Design the disc that joins a cradle's neck to a steel driving ring and carries 100 N m between them, and up to about 160 N m if the cradle overruns onto its end stop. The neck ends in a flat face 103 mm across with a 70 mm spigot, 4 mm long, and eight M6 threads on 86 mm, evenly spaced from 22.5 degrees above the horizontal with the cradle level; the ring has a recess 156 mm across and 12 mm deep, which the disc should fill flush, with ten M5 threads in its floor on 132 mm, five at each side, 22.5 degrees apart, and eight screw heads on 56 mm that stand 6 mm up from the floor, out to a diameter of 66 mm. The disc goes on the neck first and into the ring afterwards, when only the neck's side can be reached; coolant wets it, and the yearly number is 300.

The order of assembly decides the screws. The M6 go in from the ring's side while the cradle is still free, the M5 later from the neck's side. Both sets are counterbored 6.5 mm deep, so no head stands proud of either face.

That leaves 5.5 mm of the 12 mm under each head. An M6 clamping with 7.5 kN on 44 mm² presses with about 170 MPa, which 6061-T6 bears with its yield near 275 MPa. So aluminium will do and saves mass on a swinging part.

I turn it from bar, rim and bore in one chucking, because these two fits carry the cradle's centre over to the ring. The rim is 0.05 mm under the recess. The 70 mm bore takes the neck's spigot at one end and clears the ring's screw heads at the other.

In friction, the eight M6 on 86 mm hold about 390 N m.

CAD program (FreeCAD, mm):

```python
"""Tilt flange."""

import FreeCAD as App
import Part
from FreeCAD import Vector
from math import cos, dist, radians, sin

CLEAR = {3: 3.4, 4: 4.5, 5: 5.5, 6: 6.6, 25: 25.5}
HEAD = {3: 6.8, 5: 10, 6: 11}  # countersink for M3, counterbores for M5 and M6
SLIP = 0.05
HUB_SCREWS = 8
HUB_START = 22.5
FLANGE_D = 156
FLANGE_T = 12
FLANGE_BORE = 70
FLANGE_PCD = 132
FLANGE_SINK = 6.5
FLANGE_ANGLES = [side + 22.5 * k for side in (0, 180) for k in range(-2, 3)]  # from the horizontal: at the two sides a key passes the cradle's body
NECK_PCD = 86


def section(corners):
    """The half section of a turned piece, from corners (diameter, z) or (diameter, z, chamfer)."""
    plain, points = [(c[0] / 2, c[1]) for c in corners], []
    for k, (corner, p) in enumerate(zip(corners, plain)):
        if len(corner) == 2:
            points.append(p)
        else:
            for q in plain[k - 1], plain[(k + 1) % len(plain)]:
                points.append(tuple(a + (b - a) * corner[2] / dist(p, q) for a, b in zip(p, q)))
    return points


def turned(corners):
    points = [Vector(x, 0, z) for x, z in section(corners)]
    face = Part.Face(Part.makePolygon(points + points[:1]))
    return face.revolve(Vector(0, 0, 0), Vector(0, 0, 1), 360)


def circle(pcd, angles, z=0, start=0):
    """Places on a bolt circle: at the given angles, or so many evenly spaced."""
    if isinstance(angles, int):
        angles = [360 * k / angles for k in range(angles)]
    return [Vector(pcd / 2 * cos(radians(start + a)), pcd / 2 * sin(radians(start + a)), z) for a in angles]


def counterbore(place, direction, size):
    """Cutter for a counterbored screw hole through the flange, starting 1 mm outside it."""
    start = place - direction
    hole = Part.makeCylinder(CLEAR[size] / 2, FLANGE_T + 2, start, direction)
    head = Part.makeCylinder(HEAD[size] / 2, FLANGE_SINK + 1, start, direction)
    return hole.fuse(head)


FLANGE = [(FLANGE_BORE, 0, 0.5), (FLANGE_D - SLIP, 0, 0.4), (FLANGE_D - SLIP, -FLANGE_T, 0.6), (FLANGE_BORE, -FLANGE_T, 0.5)]

holes = [counterbore(p, Vector(0, 0, -1), 5) for p in circle(FLANGE_PCD, FLANGE_ANGLES)]
holes += [counterbore(p, Vector(0, 0, 1), 6) for p in circle(NECK_PCD, HUB_SCREWS, -FLANGE_T, HUB_START)]

result = turned(FLANGE).cut(holes)
Part.show(result)
```
